Carries a waterfall basin mixer's water from two hoses through a cartridge to an open sheet. Datum: foot's centre, x back, z up, mm.
- Cartridge Ø35: axis from x=3.5, leaning 2.5° forward, seat 78 up it. From axis: inlets (6,±7.25), seal bore 7.5; outlet (−7,0), seal bore 10; lugs Ø3×2 at (3,±14.5).
- Nut M37×1.5 bears 26 above the seat; Ø41 cover lands at 34.
- Round-ended outlet insert 35.9×14.9×11: front 83.5 ahead of the axis, centre 23.5 above the seat; barbs 15.8 across, 2.1 from its back.
- Hoses M10×1 at (6.3,±7.25): shoulders 64 up, threads 6 long, O-rings for Ø10.5 within 6 below.
- Foot: M8 stud at (−9.5,0), 12 deep; M3 screws at ±(21,18), 6 deep; Ø35×2 O-ring, centred.
- Lip at least 120 ahead and 75 up.
- 12 L/min; 9 bar at the inlets; 90 °C; 150 N down at the lip.
- 20,000 a year, seen beside chrome fittings.

Hose ports, valve seat and spout have to join without a leak or a visible seam, so they are one brass CC754S casting, poured in a die round sand cores, then machined, polished and chromed.

The lower column is a dry hollow for the hoses, with 3 mm walls. A solid block above it holds the hose ports, with 4 mm between their O-ring bores. The inlets are drilled 6.5 mm and the outlet 9 mm, inside the seals' bores. A second core forms the passage from under the seat, up a 4 mm gap before the pocket and along the spout.

The pocket is 35.4 mm wide, and the column's 43 mm width leaves 3 mm beside the M37 thread. The insert's seat is 36 × 15 mm, with a 0.5 mm groove for its barbs.

The last 50 mm of the spout is an open trough with 2.5 mm walls. 150 N on the lip stresses it to about 14 MPa at its back end.

The part in CadQuery (millimetres):

```python
"""Body, drawn with the cartridge's axis as z.

The origin is on that axis at the foot, 3.5 mm behind the foot's centre, and the foot's plane is tilted by LEAN.
"""

import math

import cadquery as cq

BOLT_X = 21
BOLT_Y = 18
BOLT_D = 3
BOLT_PITCH = 0.5
BOLT_BOSS = 9
BOLT_TAPPED = 7
BOLT_DRILLED = 8.5
LEAN = 2.5  # forward, so that the trough drains
WIDTH, TOP, FRONT, BACK, LIP, UNDER = 43, 112, -28, 21, -133.5, 91
THROAT_R, NOSE_R, LIP_R, BACK_R, EDGE_R, RIM_R = 27, 11, 155, 4, 1, 0.5
TROUGH_BACK, TROUGH_WALL, TROUGH_R, TROUGH_CORNER = -83.5, 2.5, 5, 5.5
WINDOW_W, WINDOW_H, WINDOW_Z = 36, 15, 101.5
WINDOW_DEPTH, WINDOW_LEDGE, CATCH_W, CATCH_DEPTH = 11, 1.2, 2.5, 0.5  # seat and catch groove of the straightener
WALL, CORE_R, CORE_DRAFT = 3, 3, 1
SEAT, SEAT_FLOOR, PASSAGE_H, BULKHEAD, PASSAGE_END = 78, 4, 8, 55, -3
POCKET_D = 35.4
NUT_THREAD = 37
POCKET_THREAD_L = 10.5
POCKET_CHAMFER = 1
INLET_X, INLET_Y, INLET_D, OUTLET_X, OUTLET_D = 6, 7.25, 6.5, -7, 9  # the cartridge's ports
LUG_X, LUG_Y, LUG_HOLE, LUG_DEPTH = 3, 14.5, 3.2, 2.5  # its lugs stand off the diameter, so that it seats one way only
SOLE, OPENING_D, OPENING_X, BOSS_D, BOSS_H = 5, 33, -1.5, 16, 13  # the foot's floor, open for the hoses, and its bosses
HOSE_X = 6.3
HOSE_THREAD = 10
HOSE_PITCH = 1
GLAND_D = 10.5
SPOT_D, SPOT_TOP, GLAND_TOP, THREAD_TOP, PORT_TOP = 12, 56, 64, 71.5, 73.5
STUD_X = -9.5
STUD_D = 8
COLUMN_X = (FRONT + BACK) / 2
FOOT = cq.Plane(cq.Location((COLUMN_X, 0, 0), (0, LEAN, 0)))  # the foot's plane in the body
INLETS = [(INLET_X, y) for y in (INLET_Y, -INLET_Y)]  # hot, cold
HOSES = [(HOSE_X, y) for y in (INLET_Y, -INLET_Y)]
LUGS = [(LUG_X, y) for y in (LUG_Y, -LUG_Y)]
BOLTS = [(BOLT_X, BOLT_Y), (-BOLT_X, -BOLT_Y)]
FLOOR = UNDER + TROUGH_WALL
LEAD_IN = SPOT_TOP + (SPOT_D - GLAND_D) / 2 / math.tan(math.radians(30))


def rounded(sketch, r, *points):
    """The sketch with its corners at these points rounded."""
    for x, y in points:
        sketch = sketch.reset().vertices(cq.NearestToPointSelector((x, y, 0))).fillet(r)
    return sketch.reset()


def is_sharp(part, edge):
    point = edge.positionAt(0.5)
    one, other = [
        face.normalAt(point)
        for face in part.faces().vals()
        if any(edge.isSame(side) for side in face.Edges())
    ]
    return math.degrees(one.getAngle(other)) > 10


def soften(part, above, r):
    """Rounds the sharp edges above this height."""
    return part.edges().filter(lambda edge: edge.Center().z > above and is_sharp(part, edge)).fillet(r)


def skin():
    """The body's outside, with stock under the foot."""
    outside = (
        cq.Workplane("XZ", origin=(0, WIDTH / 2, 0))
        .polyline([(BACK, -2), (BACK, TOP), (LIP - 5, TOP), (LIP - 5, UNDER), (FRONT, UNDER), (FRONT, -2)])
        .close()
        .extrude(WIDTH)
        .edges(cq.NearestToPointSelector((FRONT, 0, UNDER)))
        .fillet(THROAT_R)
        # the lip is bowed
        .intersect(cq.Workplane(origin=(LIP + LIP_R, 0, 0)).cylinder(3 * TOP, LIP_R))
        .edges("<X and >Z")
        .fillet(NOSE_R)
        .edges("|Z and >X")
        .fillet(BACK_R)
    )
    return soften(outside, 0, EDGE_R)


def cored(outline):
    """A sand core's room between the side walls, drafted from the middle."""
    return (
        cq.Workplane("XZ")
        .placeSketch(outline)
        .extrude(WIDTH / 2 - WALL, taper=CORE_DRAFT)
        .faces("<Y")
        .edges()
        .fillet(CORE_R - 0.5)
        .mirror("XZ", union=True)
    )


def boss(d):
    """On the foot's floor"""
    root, top = (d / 2, SOLE), (d / 2 - 0.5, BOSS_H)
    section = cq.Sketch().polygon([(0, 0), (d, 0), (d, SOLE), root, top, (0, BOSS_H), (0, 0)])
    return cq.Workplane("XZ").placeSketch(rounded(section, 2, root, top)).revolve()


def dry_room(past=10):
    """The hollow of the column, in which the hoses rise"""
    front, back, step, ceiling = FRONT + WALL, BACK - WALL, PASSAGE_END - 1, SEAT - SEAT_FLOOR - PASSAGE_H - WALL
    corners = [(front, SOLE), (back, SOLE), (back, BULKHEAD), (step, BULKHEAD), (step, ceiling), (front, ceiling)]
    outline = cq.Sketch().polygon([*corners, corners[0]])
    room = cored(rounded(outline, CORE_R, *corners))
    for d, places in ((BOSS_D, [(STUD_X, 0)]), (BOLT_BOSS, BOLTS)):
        for x, y in places:
            room = room.cut(boss(d).translate((COLUMN_X + x, y, 0)))
    opening = (
        cq.Sketch()
        .circle(OPENING_D / 2)
        .push([(OPENING_X - OPENING_D / 2, 0)])
        .rect(OPENING_D, 2 * OPENING_D, mode="s")
        .reset()
        .vertices("<X")
        .fillet(CORE_R)
        .reset()
    )
    return room.union(
        cq.Workplane(FOOT).workplane(offset=-past).placeSketch(opening).extrude(past + BOSS_H)
    )


def waterway():
    """The passage from under the seat, up past the pocket and along the spout"""
    mouth, pocket, roof = TROUGH_BACK + WINDOW_DEPTH + 1.5, -BACK, TOP - WALL
    high, low = SEAT - SEAT_FLOOR, SEAT - SEAT_FLOOR - PASSAGE_H
    corners = [(PASSAGE_END, low), (PASSAGE_END, high), (pocket, high), (pocket, roof), (mouth, roof), (mouth, UNDER + WALL)]
    throat = (FRONT + WALL, UNDER + WALL)
    outline = cq.Sketch().polygon([*corners, throat, (FRONT + WALL, 0), (PASSAGE_END, 0), corners[0]])
    outline = (
        rounded(outline, THROAT_R + WALL, throat)
        .push([((FRONT + PASSAGE_END) / 2, 0)])
        .rect(2 * WIDTH, 2 * low, mode="s")
    )
    outline = rounded(outline, CORE_R, *corners, (FRONT + WALL, low))
    window = (
        cq.Workplane("YZ", origin=(TROUGH_BACK - TROUGH_R, 0, WINDOW_Z))
        .slot2D(WINDOW_W - 2 * WINDOW_LEDGE, WINDOW_H - 2 * WINDOW_LEDGE)
        .extrude(TROUGH_R + WINDOW_DEPTH + 5)
    )
    return cored(outline).union(window)


def trough(past=10):
    """The open channel"""
    return (
        cq.Workplane(origin=(LIP - past, 0, FLOOR))
        .box(TROUGH_BACK - LIP + past, WIDTH - 2 * TROUGH_WALL, TOP - FLOOR + past, centered=(False, True, False))
        .edges("|Z and >X")
        .fillet(TROUGH_CORNER)
        .edges("<Z and (not <X)")
        .fillet(TROUGH_R)
    )


body = soften(skin().cut(trough()), UNDER, RIM_R)
body = body.cut(cq.Workplane(FOOT).rect(2 * WIDTH, 2 * WIDTH).extrude(-WIDTH))
body = body.cut(dry_room()).cut(waterway())

window = cq.Workplane("YZ", origin=(TROUGH_BACK + WINDOW_DEPTH, 0, WINDOW_Z))
# the straightener's seat
body = body.cut(window.slot2D(WINDOW_W, WINDOW_H).extrude(-WINDOW_DEPTH - TROUGH_R))
# groove for its barbs
window = cq.Workplane("YZ", origin=(TROUGH_BACK + WINDOW_DEPTH, 0, WINDOW_Z))
body = body.cut(window.slot2D(WINDOW_W + 2 * CATCH_DEPTH, WINDOW_H + 2 * CATCH_DEPTH).extrude(-CATCH_W))

# pocket with M37 x 1.5
body = (
    body.copyWorkplane(cq.Workplane(origin=(0, 0, TOP)))
    .cboreHole(POCKET_D, NUT_THREAD, POCKET_THREAD_L, TOP - SEAT)
    .cut(
        cq.Workplane(
            obj=cq.Solid.makeCone(
                POCKET_D / 2, POCKET_D / 2 + POCKET_CHAMFER, POCKET_CHAMFER, cq.Vector(0, 0, TOP - POCKET_CHAMFER)
            )
        )
    )
)
# the seat's ports and lug holes
body = (
    body.copyWorkplane(cq.Workplane(origin=(0, 0, SEAT)))
    .pushPoints(INLETS)
    .hole(INLET_D, 6)
    .pushPoints([(OUTLET_X, 0)])
    .hole(OUTLET_D, SEAT_FLOOR + 2)
    .pushPoints(LUGS)
    .hole(LUG_HOLE, LUG_DEPTH)
)

# blind M3
body = body.cut(cq.Workplane(FOOT).pushPoints(BOLTS).circle(BOLT_D / 2).extrude(BOLT_TAPPED))
body = body.cut(cq.Workplane(FOOT).pushPoints(BOLTS).circle((BOLT_D - BOLT_PITCH) / 2).extrude(BOLT_DRILLED))
# M8
body = body.cut(cq.Workplane(FOOT).pushPoints([(STUD_X, 0)]).circle(STUD_D / 2).extrude(BOSS_H + 1))
# spot face, lead-in, O-ring bore and M10 x 1
spot, gland, thread, core = SPOT_D / 2, GLAND_D / 2, HOSE_THREAD / 2, (HOSE_THREAD - HOSE_PITCH) / 2
port = (
    cq.Workplane("XZ")
    .polyline([
        (0, BULKHEAD - 2), (spot, BULKHEAD - 2), (spot, SPOT_TOP), (gland, LEAD_IN), (gland, GLAND_TOP),
        (thread, GLAND_TOP), (thread, THREAD_TOP), (core, THREAD_TOP), (core, PORT_TOP), (0, PORT_TOP),
    ])
    .close()
    .revolve()
)
body = body.cut(cq.Workplane(FOOT).pushPoints(HOSES).eachpoint(lambda loc: port.val().moved(loc), True))

result = body
```
